This is the lower body of a soft four-finger air gripper, used indoors; five are needed a year. Four finger roots sit at 90 degrees, each 18 mm wide and 15.5 mm deep. Each gripping face leans 26 degrees outward going down, through a point 28 mm from the centre and 5.5 mm above the palm. Measured up that face from the point, the supporting strip (1.5 mm thick) ends at 6 mm, and a rubber block 16.5 mm wide fills 4.5 to 10.5 mm. Above it runs an air adapter with 9.4 mm collars, 7.2 mm off the face, which must slide out downward with the finger. A clamp plate bears 12.8 mm off the face, with two M2.5 screws 21.5 mm apart at 16.5 mm and a 13 mm wide tongue. On top, 28.5 mm above the palm, sits a 62 mm rounded-square housing with R16 corners, four M3 screws on a 43 mm square and 7 x 1.8 mm spigots. A 100 N sideways knock may hit the body.

Four angled seats in one piece, at five a year, call for a filament print in PLA. It prints palm down. The underside widens from 56 to 78.6 mm at about 50 degrees from vertical, and the recess roofs slope, so both carry themselves.

The skirt leans 26 degrees like the fingers, which gives each clamp plate a flat face parallel to its seat. Recesses are 18.6 mm wide, 0.3 mm clear a side. A step of 1.5 mm takes the strip's end and lets the rubber block lie level on its bed. The seat's lower edge is rounded to 1 mm because the strip bends over it.

The 9.8 mm saddle runs straight up and out of the top, so the adapter can follow the finger down. A 13.5 mm slot admits the tongue. Blind holes of 3.5 and 4 mm take heat-set inserts, with 2 mm below for displaced melt. A 35 mm square pocket over a 3 mm floor saves mass.

CAD program (build123d, mm):

```python
"""Holder."""

import math
from build123d import *

FINGERS = ("right", "back", "left", "front")
STRIP_W = 16.5
STRIP_T = 1.5
PITCH = 11
CHAMBER_L = 9
DEPTH = 15.3
INLET_Y = 7.2
ROOT_X = -CHAMBER_L / 2
SLEEVE_L = 4 * STRIP_T
BODY, BODY_R = 62, 16  # across flats and corner radius, where holder and housing meet
HOLDER_H, PALM = 28.5, 56
LEAN = 26  # of the skirt and of the finger seats
RIM_Z, RIM_H = 9.5, 2
RIM = BODY + 2 * (HOLDER_H - RIM_Z - RIM_H) * math.tan(math.radians(LEAN))
SEAT_R, SEAT_Z = 28, 5.5  # under the middle of the first chamber
RECESS_W = 18.6
RECESS_X, ROOF = -6.3, 45  # upper end of the recess, and the slope at which it prints
SEAT_BLEND = 1  # the edge over which the bottom strip bends
POCKET, POCKET_R, POCKET_FLOOR = 35, 7, 3
FIT, LEAD_IN = 0.25, 0.4  # play a side, and chamfer, where pieces go together
SEAT = Plane((SEAT_R, 0, SEAT_Z), x_dir=Vector(0, 0, -1).rotate(Axis.Y, -LEAN), z_dir=(0, -1, 0))
SKIRT_Y = SEAT.to_local_coords(Vector(BODY / 2, 0, HOLDER_H)).Y
CLAMP_SPAN = 21.5
CLAMP_X = -16.5
TONGUE_W = 13
SADDLE_D = 9.8
SADDLE_GAP = 0.8
COLLAR_X = ROOT_X - SLEEVE_L
PILLAR_SPAN = 43
SPIGOT_D = 7
SPIGOT_SEAT = 2
CLAMP_INSERT = (2.5, 3.5, 4)
HOUSING_INSERT = (3, 4, 4)
INSERT_ROOM, INSERT_MOUTH = 2, 0.3  # room under an insert for the melt and the screw's tip, and its hole's chamfer
UP = (Align.CENTER, Align.CENTER, Align.MIN)
SEATS = [Plane(Rot(0, 0, 360 * k / len(FINGERS)) * SEAT.location) for k in range(len(FINGERS))]
ADAPTER = Pos(COLLAR_X, INLET_Y) * Rot(0, -90, 0)


def pillars(z):
    return [Pos(0, 0, z) * place for place in GridLocations(PILLAR_SPAN, PILLAR_SPAN, 2, 2).local_locations]


def clamp_screws(y):
    return [Pos(CLAMP_X, y, side * CLAMP_SPAN / 2) * Rot(-90, 0, 0) for side in (-1, 1)]


with BuildPart() as holder:
    for z, across in ((0, PALM), (RIM_Z, RIM), (RIM_Z + RIM_H, RIM), (HOLDER_H, BODY)):
        with BuildSketch(Plane.XY.offset(z)):
            RectangleRounded(across, across, BODY_R + (across - BODY) / 2)
    loft(ruled=True)

    # Pocket that lightens the core
    with BuildSketch(Plane.XY.offset(POCKET_FLOOR)):
        RectangleRounded(POCKET, POCKET, POCKET_R)
    extrude(amount=HOLDER_H, mode=Mode.SUBTRACT)

    _, insert_d, insert_l = CLAMP_INSERT
    for seat in SEATS:
        # Recess for the finger's root
        roof_x = RECESS_X - DEPTH * math.tan(math.radians(ROOF - LEAN))
        with BuildSketch(seat):
            Polygon((RECESS_X, 0), (PITCH, 0), (PITCH, DEPTH), (roof_x, DEPTH), align=None)
        extrude(amount=RECESS_W / 2, both=True, mode=Mode.SUBTRACT)
        fillet(holder.edges().sort_by_distance(seat.from_local_coords((CHAMBER_L / 2, 0)))[0], SEAT_BLEND)

        # Bed for the sleeve; its gable centres and stops it, and leads the collars into the saddle
        half, eaves = STRIP_W / 2 + FIT, COLLAR_X + FIT
        with BuildSketch(seat * Plane.XZ.offset(-DEPTH).location):
            Polygon((ROOT_X, -half), (ROOT_X, half), (eaves, half), (eaves - half, 0), (eaves, -half), align=None)
        extrude(amount=DEPTH - STRIP_T, mode=Mode.SUBTRACT)

        # Slot for the clamp's tongue, and a straight saddle for the adapter
        with Locations(seat * Pos(0, INLET_Y - SADDLE_GAP / 2)):
            Box(HOLDER_H, DEPTH, TONGUE_W + 2 * FIT, align=(Align.MAX, Align.MIN, Align.CENTER), mode=Mode.SUBTRACT)
        with Locations(seat * ADAPTER):
            Cylinder(SADDLE_D / 2, HOLDER_H, align=UP, mode=Mode.SUBTRACT)

        # Holes for the clamp's inserts
        with Locations(*[seat * place for place in clamp_screws(SKIRT_Y)]):
            CounterSinkHole(insert_d / 2, insert_d / 2 + INSERT_MOUTH, insert_l + INSERT_ROOM, counter_sink_angle=90)

    # Seats for the housing's spigots, with an insert under each
    _, insert_d, insert_l = HOUSING_INSERT
    with Locations(*pillars(HOLDER_H)):
        CounterSinkHole(SPIGOT_D / 2 + FIT, SPIGOT_D / 2 + FIT + LEAD_IN, SPIGOT_SEAT, counter_sink_angle=90)
    with Locations(*pillars(HOLDER_H - SPIGOT_SEAT)):
        CounterSinkHole(insert_d / 2, insert_d / 2 + INSERT_MOUTH, insert_l + INSERT_ROOM, counter_sink_angle=90)

result = holder.part
```
